A servo motor's shaft meets detergent at its front end. z in mm, back from the mounting face.
- Output: 14 k6, z -30 to 0, M5 centre thread 12.5 deep; hubs seat at z 0.
- PTFE lip, suited to soft steel, on diameter 17, z 4.3 to 6.
- Front bearing: bore 20, z 12 to 24, fixed both ways; shim 0.5 and DIN 471 circlip ahead.
- Rear bearing: bore 12, z 143 to 153.
- Three magnet packs, bore 20, z 55 to 130, each with a 4 x 4 x 20 key; keys at -130, 0 and 130°.
- End plates 4 thick against the packs: front bore 20, rear bore 19, shrunk on.
- Encoder: 1:3 taper socket, 8 wide at z 155, then M3.
- Loads: 500 N across at z -15, 150 N along, 7.4 N m.
- 1,000 a year.

Corrosion at the front end decides for 316, and the lip accepts a track that cannot be hardened. The worst section is the root of the 14 mm end, where 500 N at 15 mm gives 7,500 / 269 = 28 MPa in bending, so strength is no obstacle.

Diameters rise toward a 24 mm collar between z 24 and 51. The front bearing is pressed on from one side, over a 17 mm track that it does not touch. Plates, packs and rear bearing come from the other. The collar stops the front bearing and the front plate; a 17 mm shoulder stops the rear bearing. The packs' seat is 19.96 mm, a sliding fit for bonding, and the rear plate has a short seat of 19.05 mm for its shrink fit.

It is turned, the three keyseats are milled 2.5 mm deep, and all seats are ground between centres, so they run true to each other. The rear end has no 60° centre, so the point there is ground to the 1:3 taper of the encoder's socket. Reliefs 1.3 mm wide let the wheel run out at four shoulders.

The model, in build123d:

```python
"""Shaft."""

import math
from build123d import *

LEAD_IN = 0.5
BREAK = 0.3
TRACK_D = 17
FRONT_BEARING, FRONT_BEARING_Z = (20, 42, 12), 12  # 6004, locates the shaft
REAR_BEARING, REAR_BEARING_Z = (12, 32, 10), 143  # 6201, free to slide in its housing; a spring behind it pushes it forward
SHAFT_CLIP_T, SHAFT_GROOVE_D, SHAFT_GROOVE_W = 1.2, 19, 1.3  # DIN 471
FLOAT_SHIM_T = 0.5
BEARING_GRIP = 0.01
SHAFT_CLIP_Z = FRONT_BEARING_Z - FLOAT_SHIM_T - SHAFT_CLIP_T
STACK_FROM = 55
SHAFT_END_D, SHAFT_END_L, END_THREAD, END_THREAD_L = 14, 30, 5, 12.5  # IEC 60072 shaft end 14 k6 x 30, DIN 332 centre M5
SEAL_LEAD_IN, TRACK_TO = 0.8, 8.3
COLLAR_D, REAR_ABUTMENT_D, SHAFT_TO = 24, 17, 155
RELIEF_W, RELIEF_DEPTH = 1.3, 0.2
TAPER_D, TAPER_END_D, TAPER_L, ENCODER_THREAD, ENCODER_THREAD_L = 8, 5.5, 7.5, 3, 8.5  # the encoder's 1:3 cone
KEY_W = 4
KEY_L = 20
KEYSEAT_DEPTH = 2.5
POLES, PACKS, SKEW = 8, 3, 5  # each pack stands 5 degrees on from the last, which cancels the cogging
CORE_SHEET_T, PACK_SHEETS = 0.5, 50  # packs are stacked to their length, within half a sheet
PACK_L = PACK_SHEETS * CORE_SHEET_T
CORE_TO = STACK_FROM + PACKS * PACK_L
KEY_ANGLES = [(k - 1) * (3 * 360 / POLES - SKEW) for k in range(PACKS)]  # each key fills its pack's only keyway, and the three stand round the shaft: 3 g mm are left at each plate
CORE_BORE = 20
CORE_PLAY = 0.04
PLATE_T = 4
REAR_PLATE_BORE = 19
PLATE_GRIP = 0.05
CORE_SEAT_D, PLATE_SEAT_D = CORE_BORE - CORE_PLAY, REAR_PLATE_BORE + PLATE_GRIP
PLATE_SEAT_FROM, PLATE_SEAT_TO = CORE_TO - 1, CORE_TO + PLATE_T + 1
BASE = (Align.CENTER, Align.CENTER, Align.MIN)


def polar(radius, angle, z=0):
    return Vector(radius * math.cos(math.radians(angle)), radius * math.sin(math.radians(angle)), z)


def section(corners, plane=Plane.XZ):
    """A closed outline; a third number rounds its corner."""
    with BuildSketch(plane) as sketch:
        Polygon(*[corner[:2] for corner in corners], align=None)
        for x, y, radius in [corner for corner in corners if len(corner) == 3]:
            fillet(sketch.vertices().sort_by_distance((x, y, 0))[0], radius)
    return sketch.sketch


def annulus(outer, inner, z=0):
    with BuildSketch(Plane.XY.offset(z)) as sketch:
        Circle(outer / 2)
        Circle(inner / 2, mode=Mode.SUBTRACT)
    return sketch.sketch


def drilled(d, core, thread, depth):
    """Half section of a blind tapped hole that goes down from z = 0, with the drill's point."""
    return [(0, 0), (d / 2, 0), (d / 2, -thread), (core / 2, -thread), (core / 2, -depth), (0, -depth - 0.18 * core)]


FRONT_SEAT_R, REAR_SEAT_R = (FRONT_BEARING[0] + BEARING_GRIP) / 2, (REAR_BEARING[0] + BEARING_GRIP) / 2
COLLAR_FROM, COLLAR_TO = FRONT_BEARING_Z + FRONT_BEARING[2], STACK_FROM - PLATE_T
SHAFT_FRONT = [(SHAFT_END_D / 2 - LEAD_IN, -SHAFT_END_L), (SHAFT_END_D / 2, LEAD_IN - SHAFT_END_L), (SHAFT_END_D / 2, 0, 0.4), (TRACK_D / 2 - BREAK, 0), (TRACK_D / 2, SEAL_LEAD_IN), (TRACK_D / 2, TRACK_TO),
               (FRONT_SEAT_R - BREAK, TRACK_TO), (FRONT_SEAT_R, TRACK_TO + LEAD_IN), (FRONT_SEAT_R, COLLAR_FROM), (COLLAR_D / 2 - BREAK, COLLAR_FROM), (COLLAR_D / 2, COLLAR_FROM + BREAK)]
SHAFT_REAR = [(REAR_SEAT_R - LEAD_IN, SHAFT_TO), (REAR_SEAT_R, SHAFT_TO - 1), (REAR_SEAT_R, REAR_BEARING_Z), (REAR_ABUTMENT_D / 2, REAR_BEARING_Z), (REAR_ABUTMENT_D / 2, PLATE_SEAT_TO + 1, 0.4),
              (PLATE_SEAT_D / 2 - BREAK, PLATE_SEAT_TO + 1), (PLATE_SEAT_D / 2, PLATE_SEAT_TO), (PLATE_SEAT_D / 2, PLATE_SEAT_FROM), (CORE_SEAT_D / 2, PLATE_SEAT_FROM - 1),
              (CORE_SEAT_D / 2, COLLAR_TO), (COLLAR_D / 2, COLLAR_TO)]
END_DRILLED, ENCODER_DRILLED, END_SINK_D = END_THREAD_L + 3.5, TAPER_L + ENCODER_THREAD_L + 2.5, 7
RELIEFS = [(TRACK_D / 2, TRACK_TO - RELIEF_W), (FRONT_SEAT_R, COLLAR_FROM - RELIEF_W), (CORE_SEAT_D / 2, COLLAR_TO), (REAR_SEAT_R, REAR_BEARING_Z)]  # the wheel runs out in them
KEY_ZS = [STACK_FROM + (k + 0.5) * PACK_L for k in range(PACKS)]
KEY_PLACES = [Location(polar(CORE_SEAT_D / 2 - KEYSEAT_DEPTH, angle, z), angle) * Rot(0, 90, 0) for angle, z in zip(KEY_ANGLES, KEY_ZS)]

with BuildPart() as shaft:
    revolve(section([(0, -SHAFT_END_L), *SHAFT_FRONT, *SHAFT_REAR[::-1], (0, SHAFT_TO)]), Axis.Z)
    extrude(annulus(COLLAR_D, SHAFT_GROOVE_D, SHAFT_CLIP_Z), SHAFT_GROOVE_W, mode=Mode.SUBTRACT)
    for radius, z in RELIEFS:
        extrude(annulus(COLLAR_D, 2 * (radius - RELIEF_DEPTH), z), RELIEF_W, mode=Mode.SUBTRACT)
    revolve(section([(r, -SHAFT_END_L - z) for r, z in drilled(END_THREAD, 4.2, END_THREAD_L, END_DRILLED)]), Axis.Z, mode=Mode.SUBTRACT)
    with Locations((0, 0, -SHAFT_END_L)):  # 60 degree centre
        Cone(END_SINK_D / 2, 0, END_SINK_D / 2 * math.sqrt(3), align=BASE, mode=Mode.SUBTRACT)
    revolve(section([(r, SHAFT_TO + z) for r, z in drilled(ENCODER_THREAD, 2.5, TAPER_L + ENCODER_THREAD_L, ENCODER_DRILLED)]), Axis.Z, mode=Mode.SUBTRACT)
    with Locations((0, 0, SHAFT_TO - TAPER_L)):
        Cone(TAPER_END_D / 2, TAPER_D / 2, TAPER_L, align=BASE, mode=Mode.SUBTRACT)
    for place in KEY_PLACES:
        with BuildSketch(place):
            SlotOverall(KEY_L, KEY_W)
        extrude(amount=KEY_W, mode=Mode.SUBTRACT)

result = shaft.part
```
